Each end of a 6.3 m runway brush must be joined to its drive, and its bristle cassettes kept from sliding out. The brush's aluminium core is 380 mm in diameter, with eight M12 threads in its end face on a radius of 148 mm, 45° apart, and open slots for the cassettes between radii of 170 and 190 mm. A steel drive hub, 140 mm in diameter, reaches from 20 mm inside that face to 60 mm outside it, a fixed arm stands 65 mm outside the face, the torque at each end is 1,000 N m with peaks of 1,900, and we need 80 a year.

The hub is steel and the core aluminium, so the joint between them has to be welded on one side and bolted on the other. A flat disc does both. I cut it by laser from 15 mm S355.

At 420 mm its edge reaches a radius of 210 mm and covers the slots, so the disc is also the end stop of the cassettes. Once the brush is out of its arms, unbolting the disc frees them for changing.

The middle hole is 140.4 mm. The hub passes through it and can be welded on both faces. Eight holes of 13.5 mm match the core's threads. At the peak each bolt carries only 1,900/(8 x 0.148) = 1.6 kN, which the clamped faces hold by friction. Disc and bolt heads take 23 mm of the 65 mm to the arm.

The model, in OpenSCAD:

```openscad
// Core disc. y runs along the brush's axis from the middle of the brush, so the core's end face lies at y = 3150.

$fn = 240;

function polar(radius, angle) = [radius * cos(angle), radius * sin(angle)];

function ring(count, radius, start = 0) =
    [for (k = [0 : count - 1]) polar(radius, start + 360 * k / count)];

CLEAR_12 = 13.5;  // ISO 273 medium
BRUSH_LENGTH = 6300;
CORE_BOLTS = ring(8, 148, start = 9);
HUB_D = 140;
CORE_D = 420;
THICKNESS = 15;

module core_disc() {
    translate([0, BRUSH_LENGTH / 2 + THICKNESS, 0])
        rotate([90, 0, 0])
            linear_extrude(THICKNESS)
                difference() {
                    circle(d = CORE_D);
                    circle(d = HUB_D + 0.4);
                    for (spot = CORE_BOLTS)
                        translate(spot)
                            circle(d = CLEAR_12);
                }
}

core_disc();
```
